Rear half of a cordless laboratory pipette's grip. x runs up the axis, with the nose end at 96; z = 0 is the joint with the front half. Sizes in mm.
- 5,000 a year; 70 % ethanol wipes; 30 N finger load on the ejector.
- Swivel tube: Ø11.92 at x96–98, Ø9.92 at x120.7–123; 10×1 rubber ring at x117.1.
- Retaining clip 13.2×1.6, entering from −y at x109.6.
- Ejector slider travelling 6, wing at y6.35–7.55; bracket foot x166.4–186.2 in the +y side.
- Plunger wing 2 thick, sweeping x127–149.
- Drive plate x157–159, y−15.05 to 10.05; the motor's pinion, about y−10, ends at x168 with Ø5.8.
- Board underside z6.8, edges y−14.8 and 9.8 at x162–214.8, keys on its front; screws (174, −10.5), (174, 5.5).
- Cell 32×20.5×8 from x180; cover x178–213.4, 23.4 wide about y−2.5, seated at z−9.7, screw (174, −2.5).
- Cap 15.8 square at x223.5.
- Charging socket from x216.7, y−5.5 to 0.5, z−5 to 0.
- Front half's pilots for 2.2×8 screws: (99.6, −8.6), (120.9, −8.5), (120.4, 7.8), (217.7, 6.3), (217.7, −11.3).

Nearly everything in the grip lies in this half, so I make it a tray: parts drop in from the joint, and ribs locate them. Moulded PC-ABS suits the volume and gives a tough 1.6 mm wall. All pockets open toward the joint or the back, so the tool needs no slide.

The swivel tube touches only at its two ends. Between them the bore is 0.1 mm larger in radius, so a slight bow in the moulding does not bind it. A rib 0.15 mm clear of the plunger's wing keeps it from turning one way, and cross ribs at x127 and x149 stop it.

The screws seat 2.1 mm behind the joint, which leaves 5.9 mm of each in the front half. Their wells stand in 6.8 mm towers. The cell's cover rests on a ledge round its opening, and two posts take the board's screws. Four ledges carry its long edges against the push on the keys.

The model, in CadQuery:

```python
"""Handle back. It is built with z toward the rear, and mirrored at the end to the brief's z."""

from math import radians, tan
import cadquery as cq

DRAFT, SHUT_OFF = 0.6, 2.2  # the second where the mould's halves meet in an opening
STROKE = 14.5
BLOW_OUT = 2.5
CORD = 1
BAR_X = 29.5
BAR_H = 9.5
ROD_L = 66
ROD_X = BAR_X + BAR_H
SCREW_SEAT = 2.1
BOSS_D = 4.6
TOWER_D = 6.8
PILOT_D = 1.75
REGISTER = 0.8
TUBE_STEP = 115.1
TUBE_TOP = 123
TUBE_R = 6
TUBE_WAIST_R = 5
CATCH_X, CATCH_T, CATCH_Z, FRICTION_X = 109.6, 1.6, 6.6, 117.1
NOSE_X, FLARE_X, BODY_X, CORNER_X, TOP_X = 96, 114, 123, 220, 223.5
LEVER_Y, BELLY_Y, FLAT_Y, FACE_Z, EDGE_Z, NOSE_Z, WALL = 12, -17, 6, 12.5, 10.6, 6.5, 1.6
MID_Y = (LEVER_Y + BELLY_Y) / 2
HANDLE_SCREWS = [(120.9, -8.5), (217.7, 6.3), (120.4, 7.8), (217.7, -11.3), (99.6, -8.6)]  # from behind
CAP_W = 16
SOCKET_X, SOCKET_Z = 216.7, -2.5
DOOR_X, DOOR_END, DOOR_W, DOOR_SCREW, TONGUE_W = 178, 213.4, 23.4, (174, MID_Y), 6  # battery cover
LINK_Z = 3
BRACKET_Z = 3.8
SLIDER_STOP = 111.4
SLIDER_Y = 6.3
SLOT_END = 115.5
BRACKET_FOOT = (166.4, 186.2)
LUG, LUG_R = (173, 13.6), 3.3
GEAR_X = 161
PINION_L = 7
MOUNT_X = 157
MOUNT_T = 2
MOUNT_Z = 8.6
PLUNGER_X = ROD_X + ROD_L
PLUNGER_L = 29.5
WING_L = 5
PLUNGER_TOP = PLUNGER_X + PLUNGER_L
BOARD_Z = 7.8
BOARD_T = 1
BOARD_UNDER = BOARD_Z - BOARD_T
BOARD_SCREWS = [(174, -10.5), (174, 5.5)]
CELL_X = 180
CELL_Z = -9.7
CELL_L = 32
CELL_W = 20.5
CELL_PLAY = 0.5


def pad(centre, length, width, z0, z1, r=0, draft=DRAFT):
    """A rectangle that has its size at z0 and widens toward z1."""
    grow = abs(z1 - z0) * tan(radians(draft))

    def section(g):
        s = cq.Sketch().rect(length + 2 * g, width + 2 * g)
        return s.vertices().fillet(r + g) if r else s

    far = section(grow).moved(cq.Location(cq.Vector(0, 0, z1 - z0)))
    return cq.Workplane("XY", origin=(*centre, z0)).placeSketch(section(0), far).loft(ruled=True)


def rib(x0, x1, y0, y1, z0=0, z1=FACE_Z):
    return pad(((x0 + x1) / 2, (y0 + y1) / 2), abs(x1 - x0), abs(y1 - y0), z0, z1)


def post(centre, d, z0, z1):
    """A boss or cored hole that has its size at z0 and widens toward z1."""
    height = abs(z1 - z0)
    wide = d / 2 + height * tan(radians(DRAFT))
    up = cq.Vector(0, 0, 1 if z1 > z0 else -1)
    return cq.Workplane(obj=cq.Solid.makeCone(d / 2, wide, height, cq.Vector(*centre, z0), up))


def handle_form(inset):
    """Half of the eight-sided nose and the wider body; with an inset, the room inside."""
    top, flat, lever, belly, slant = FACE_Z - inset, FLAT_Y - inset / 3, LEVER_Y - inset, BELLY_Y + inset, inset / 2
    draft = 1 if inset else SHUT_OFF
    lean = tan(radians(draft))
    edge = EDGE_Z - inset * 0.8
    body = (
        cq.Workplane("YZ", origin=(NOSE_X, 0, 0))
        .polyline([(belly, 0), (lever, 0), (lever - edge * lean, edge), (flat, top), (-flat, top), (belly + edge * lean, edge)])
        .close()
        .extrude(TOP_X)
        .edges("|X and (not <Z) and (not >Z)")
        .fillet(1.4 - slant)
    )
    plan = [(FLARE_X + inset - 2, -3.5), (BODY_X + slant + 0.8, belly - 1), (CORNER_X - slant - 0.6, belly - 1), (TOP_X - inset, MID_Y - 8.7),
            (TOP_X - inset, MID_Y + 8.7), (CORNER_X - slant - 0.6, lever + 1), (BODY_X + slant + 0.8, lever + 1), (FLARE_X + inset - 2, 4.5 - inset)]
    body = body.intersect(cq.Workplane("XY").polyline(plan).close().extrude(FACE_Z + 1, taper=draft))
    edge = NOSE_Z - inset * 0.4
    nose = [(lever, 0), (lever - edge * lean, edge), (flat, top), (-flat, top), (edge * lean - lever, edge), (-lever, 0)]
    body = body.union(cq.Workplane("YZ", origin=(NOSE_X - 1, 0, 0)).polyline(nose).close().extrude(BODY_X - NOSE_X + 4))
    # the nose's end face leans by the draft
    start, slope = NOSE_X + inset, tan(radians(DRAFT))
    end = [(NOSE_X - 3, -1), (start - slope, -1), (start + 20 * slope, 20), (NOSE_X - 3, 20)]
    return body.cut(cq.Workplane("XZ").polyline(end).close().extrude(20, both=True))


# outside
handle = handle_form(0)
handle = handle.cut(post((152.5, LEVER_Y + 0.1), 2.2, EDGE_Z - 0.7, FACE_Z))  # dimple
handle = handle.union(cq.Workplane("XY", origin=(*LUG, BRACKET_Z + 0.3)).circle(LUG_R).extrude(2))
for at in HANDLE_SCREWS:
    handle = handle.cut(post(at, BOSS_D, SCREW_SEAT, FACE_Z + 1))
# the battery cover's outline, with the tab for its screw
door = pad(((DOOR_X + DOOR_END) / 2, MID_Y), DOOR_END - DOOR_X + 0.3, DOOR_W + 0.3, -CELL_Z, FACE_Z + 1, 1)
door = door.union(pad((DOOR_SCREW[0] + 2, MID_Y), 11 + 0.3, 7 + 0.3, -CELL_Z, FACE_Z + 1, 2))
handle = handle.cut(door)

low, high, roof = PLUNGER_TOP - WING_L - BLOW_OUT, PLUNGER_TOP + STROKE, FACE_Z - WALL

# ribs and bosses
room = handle_form(WALL)
for wall in (rib(NOSE_X, SLIDER_STOP + 1, 4.9, SLIDER_Y - 0.15, 3.9), rib(NOSE_X, SLIDER_STOP + 1, 7.8, 8.9, LINK_Z),  # slider's groove
             rib(CATCH_X - 1.6, CATCH_X - 0.07, -13, 5.5), rib(SLIDER_STOP, SLIDER_STOP + 1.5, -13, 13),  # the head clip's slot
             rib(SLIDER_STOP + 1, SLOT_END - 0.5, -13, -8.4),
             rib(SLOT_END + 0.05, FRICTION_X + 1, -7, 7), rib(FRICTION_X - 0.2, FRICTION_X + 1.6, -13, 13),  # the friction ring's seat
             rib(TUBE_TOP - 2.1, TUBE_TOP - 0.6, BELLY_Y, 13), rib(SLIDER_STOP + 1, TUBE_TOP - 1, -0.55, 0.55, 6.3),  # the swivel's upper bearing
             rib(low - 1, high + 1, 6, 7.2, 1.15), rib(low - 1.6, low, 5.7, 13), rib(high, high + 1.2, 5.7, 13)):  # the plunger's wing
    room = room.cut(wall)
for y0, y1 in ((BELLY_Y, -12), (7, LEVER_Y)):
    for x in (MOUNT_X - 1.4, MOUNT_X + MOUNT_T - 0.1):
        room = room.cut(rib(x, x + 1.3, y0, y1, 6.4))  # the motor mount's slots
room = room.cut(rib(MOUNT_X - 0.5, MOUNT_X + MOUNT_T + 0.5, 7.2, 8.3, 8))
for at in HANDLE_SCREWS:
    room = room.cut(post(at, TOWER_D, 0, FACE_Z))
for (x, y), below, above in ((HANDLE_SCREWS[0], 2.5, 1), (HANDLE_SCREWS[2], 2.5, 2.1), (HANDLE_SCREWS[4], 3, 1.5)):  # these bosses join the wall
    room = room.cut(rib(x - below, x + above, y, 2 * y))
for s in (1, -1):
    room = room.cut(rib(DOOR_END + 1.5, TOP_X, MID_Y + s * 7, MID_Y + s * 15))  # the upper towers join the corners
ledge = -CELL_Z - 1.2  # the battery cover lies on it
room = room.cut(rib(DOOR_X - 2.4, DOOR_END + 1.6, BELLY_Y, LEVER_Y, ledge))
room = room.cut(rib(DOOR_SCREW[0] - 4.8, DOOR_X, MID_Y - 4.7, MID_Y + 4.7, ledge))
room = room.cut(post(DOOR_SCREW, BOSS_D, 2.2, FACE_Z))
x, y = BOARD_SCREWS[0]
room = room.cut(rib(GEAR_X + PINION_L + 0.6, x, y - 0.5, y + 0.5, 1.8))  # keeps the pinion from creeping off its shaft
room = room.cut(rib(SOCKET_X - 1.3, SOCKET_X - 0.1, MID_Y - 3, MID_Y + 3, 3.5))
room = room.cut(rib(SOCKET_X - 1, CORNER_X, MID_Y - 0.6, MID_Y + 0.6, 2.55 - SOCKET_Z))

handle = handle.cut(room)
for x0, x1, r in ((NOSE_X - 1, NOSE_X + 2, TUBE_R), (NOSE_X + 2, TUBE_STEP, TUBE_R + 0.1), (TUBE_STEP, TUBE_TOP - 2.3, TUBE_WAIST_R + 0.1),
                  (TUBE_TOP - 2.3, TUBE_TOP + 1, TUBE_WAIST_R), (FRICTION_X - 0.65, FRICTION_X + 0.65, TUBE_WAIST_R + 0.78 * CORD)):
    handle = handle.cut(cq.Workplane("YZ", origin=(x0, 0, 0)).circle(r).extrude(x1 - x0))  # the tube bears at the nose and at its end
handle = handle.cut(rib(CATCH_X - 0.05, CATCH_X + CATCH_T + 0.15, -13, -9, CATCH_Z + 0.1, -1))
handle = handle.cut(rib(CATCH_X + 1, CATCH_X + CATCH_T + 2.5, -13, -9.6, 3, -1))  # for the fingernail
handle = handle.cut(rib(NOSE_X - 1, SLOT_END, 3, 13, LINK_Z + 0.2, -1))
handle = handle.cut(rib(MOUNT_X - 0.2, MOUNT_X + MOUNT_T, -15.15, 10.15, MOUNT_Z + 0.1, 5))
handle = handle.cut(rib(BRACKET_FOOT[0] - 0.05, BRACKET_FOOT[1] + 0.05, 9, 13, BRACKET_Z + 0.05, -1))
cap = (
    cq.Workplane("YZ", origin=(TOP_X - WALL - 0.4, MID_Y, 0))
    .rect(CAP_W + 0.2, CAP_W + 0.2)
    .extrude(WALL + 1.4)
    .edges("|X")
    .fillet(2.5)
)
handle = handle.cut(cap)
handle = handle.cut(rib(TOP_X - WALL - 0.4, TOP_X + 1, MID_Y - CAP_W / 2 - 0.11, MID_Y + CAP_W / 2 + 0.11, 6, -1))
for at in BOARD_SCREWS:
    handle = handle.union(post(at, BOSS_D, -BOARD_UNDER, roof))
handle = handle.cut(post(DOOR_SCREW, PILOT_D - 0.05, 9.8, 2))
for at in BOARD_SCREWS:
    handle = handle.cut(post(at, PILOT_D - 0.2, 9.8, -BOARD_Z))
bay = CELL_W / 2 + CELL_PLAY
handle = handle.cut(rib(DOOR_X + 0.3, CELL_X + CELL_L + CELL_PLAY, MID_Y - bay, MID_Y + bay, 0.1 - CELL_Z, 5))
handle = handle.cut(rib(DOOR_END - 2, DOOR_END + 1.8, MID_Y - TONGUE_W / 2 - 0.2, MID_Y + TONGUE_W / 2 + 0.2, roof - 0.05, 8))
for x in (191, 205):  # ledges under the board's long edges, against the push on the keys
    for s in (1, -1):
        handle = handle.union(rib(x, x + 1.2, MID_Y + s * (bay + 0.4), MID_Y + s * 12.4, -BOARD_UNDER, 1))
        handle = handle.union(rib(x - 0.1, x + 1.3, MID_Y + s * (bay + 0.25), MID_Y + s * 13.3, 0, 9))

# Screw holes. The first two bosses of the front register in the back.
for at in HANDLE_SCREWS[:2]:
    handle = handle.cut(post(at, BOSS_D + 0.25, REGISTER, -1))
for at in HANDLE_SCREWS:
    handle = handle.cut(post(at, 2.6, SCREW_SEAT + 0.1, -1))

result = handle.mirror("XY")
```
